Twenty a year are needed of this part, which joins a reducer's output to the next link of a robot's arm and carries up to 200 N m. From the reducer's output face forward, it meets the reducer (66 mm recess, 1.8 deep; sixteen M4 threads on a 77 mm circle) and a link with a 110 mm bore, 11 mm deep, which has four radial M4 screws 7 mm from that face, at 60, 150, 210 and 300° from one of the reducer's threads, and two 6 mm radial dowels at 6 mm, at 90 and 270°. On the axis it must support a 17 x 26 x 5 mm bearing, from -1.5 to 3.5 mm, which slides against a wave washer 1.2 mm high, and hold a wire tube 13 mm outside and 12 inside that turns with the output. The arm has to lift this mass, so each gram counts.

Bearing, reducer and link must be concentric, so link seat, pilot and bearing bore are turned in one chucking, from 6061. The disc is 11 mm thick and 109.9 mm across, an easy fit in the link.

Sixteen M4 screws sit in counterbores and carry 200 / (16 × 0.0385) = 325 N each. Toward the link four radial screws clamp, and two dowels take the torque with 1.8 kN each. Their holes are reamed together with the link, so there is no play when the arm reverses.

The centre is stepped: a 26.02 mm bore in which the bearing slides, a 13.05 mm bore in which the tube is bonded, and a 1 mm lip that stops the tube and leaves its 12 mm clear.

Between the hub and the screws a ring pocket 9 mm deep leaves 3.5 mm of floor and saves about 60 g.

The part in FreeCAD (millimetres):

```python
"""Shoulder output flange."""

import math
import FreeCAD as App
import Part
from FreeCAD import Vector

SEAT = 110
SPLINE_CIRCLE = 77
TEETH = 64
M = 4
SPLINE_SCREWS = 16
FLANGE_T = 11
TUBE_D = 13
TUBE_BORE = 12
TUBE_STOP = 1
NOSE_BEARING = (17, 26, 5)
WASHER_GAP = 1.2  # the wave washer is 2 high when free and 0.25 when flat
GENERATOR_FACE = -1.5
FLANGE_POCKET = (32, 9)
SEAT_SCREWS = (60, 150, 210, 300)
FLANGE_SCREW_Z = 7
SEAT_DOWEL, SEAT_DOWELS, FLANGE_DOWEL_Z, SPIGOT_DOWEL_DEPTH = (6, 12), (90, 270), 6, 8  # they carry the torque of shoulder and elbow joints, in H7 holes that are drilled and reamed through both pieces at once
FIT = 0.04
WIDE_FIT = 0.1
SLIDING = 0.02
GLUE = 0.05
PITCH = {4: 0.7}
CLEARANCE = {4: 4.5}
DOWN = Vector(0, 0, -1)


def polar(r, angle, z=0):
    a = math.radians(angle)
    return Vector(r * math.cos(a), r * math.sin(a), z)


def circle_of(d, count, z):
    return [polar(d / 2, 360 * k / count, z) for k in range(count)]


def radial(d, z, angles):
    """Points on a cylinder, each with the way toward its axis."""
    return [(polar(d / 2, a, z), polar(-1, a)) for a in angles]


def broken(profile, edge=0.4):
    """A counterclockwise half section (r, z) with every square outside corner chamfered."""
    corners = [Vector(r, 0, z) for r, z in profile]
    points = []
    for before, p, after in zip(corners[-1:] + corners[:-1], corners, corners[1:] + corners[:1]):
        a, b = before - p, after - p
        if b.cross(a).y < 0:
            size = min(edge, 0.4 * a.Length, 0.4 * b.Length)
            points += [p + a * (size / a.Length), p + b * (size / b.Length)]
        else:
            points.append(p)
    return [(p.x, p.z) for p in points]


def turn(profile):
    """Revolves a half section (r, z) about z."""
    points = [Vector(r, 0, z) for r, z in profile]
    half = Part.Face(Part.makePolygon(points + points[:1]))
    return half.revolve(Vector(0, 0, 0), Vector(0, 0, 1), 360)


def ring(bore, d, z0, z1):
    return [(bore / 2, z0), (d / 2, z0), (d / 2, z1), (bore / 2, z1)]


def drill(places, side):
    """Tools for holes of one half section (r, depth), each at its point and along its direction."""
    tools = []
    for at, along in places:
        tool = turn(side)
        tool.Placement = App.Placement(at, App.Rotation(Vector(0, 0, 1), along))
        tools.append(tool)
    return tools


def flange_bore():
    """From the front: the wire tube stops on a lip, and the nose bearing slides against the wave washer."""
    bearing = (NOSE_BEARING[1] + SLIDING) / 2
    floor = GENERATOR_FACE + NOSE_BEARING[2] + WASHER_GAP
    tube = (TUBE_D + GLUE) / 2
    return [(TUBE_BORE / 2, FLANGE_T), (TUBE_BORE / 2, FLANGE_T - TUBE_STOP), (tube, FLANGE_T - TUBE_STOP),
            (tube, floor), (bearing, floor), (bearing, GENERATOR_FACE)]


def output_flange():
    seat, pilot = (SEAT - WIDE_FIT) / 2, (TEETH + 2 - FIT) / 2
    flange = turn(broken([(pilot, GENERATOR_FACE), (pilot, 0), (seat, 0), (seat, FLANGE_T), *flange_bore()]))

    # pocket between the hub and the screws
    pocket = turn(ring(FLANGE_POCKET[0], SPLINE_CIRCLE - 2 * M - 4, FLANGE_T - FLANGE_POCKET[1], FLANGE_T))
    flange = flange.cut(pocket)

    above = 1

    # clearance holes with a counterbore
    r, head, head_depth = CLEARANCE[M] / 2, M, M + 1
    spline = drill([(p, DOWN) for p in circle_of(SPLINE_CIRCLE, SPLINE_SCREWS, FLANGE_T)],
                   [(0, -above), (head, -above), (head, head_depth), (r, head_depth),
                    (r, FLANGE_T + 0.6), (0, FLANGE_T + 0.6)])

    # A blind thread ends in its core hole.
    d, depth = 4, 8.8
    core, deep = (d - PITCH[d]) / 2, depth + 2 * PITCH[d]
    screws = drill(radial(SEAT, FLANGE_SCREW_Z, SEAT_SCREWS),
                   [(0, -above), (d / 2, -above), (d / 2, depth), (core, depth),
                    (core, deep), (0, deep + 0.36 * core)])

    r = SEAT_DOWEL[0] / 2
    dowels = drill(radial(SEAT, FLANGE_DOWEL_Z, SEAT_DOWELS),
                   [(0, -above), (r, -above), (r, SPIGOT_DOWEL_DEPTH + 0.6), (0, SPIGOT_DOWEL_DEPTH + 0.6)])

    return flange.cut(spline + screws + dowels)


result = output_flange()
Part.show(result)
```
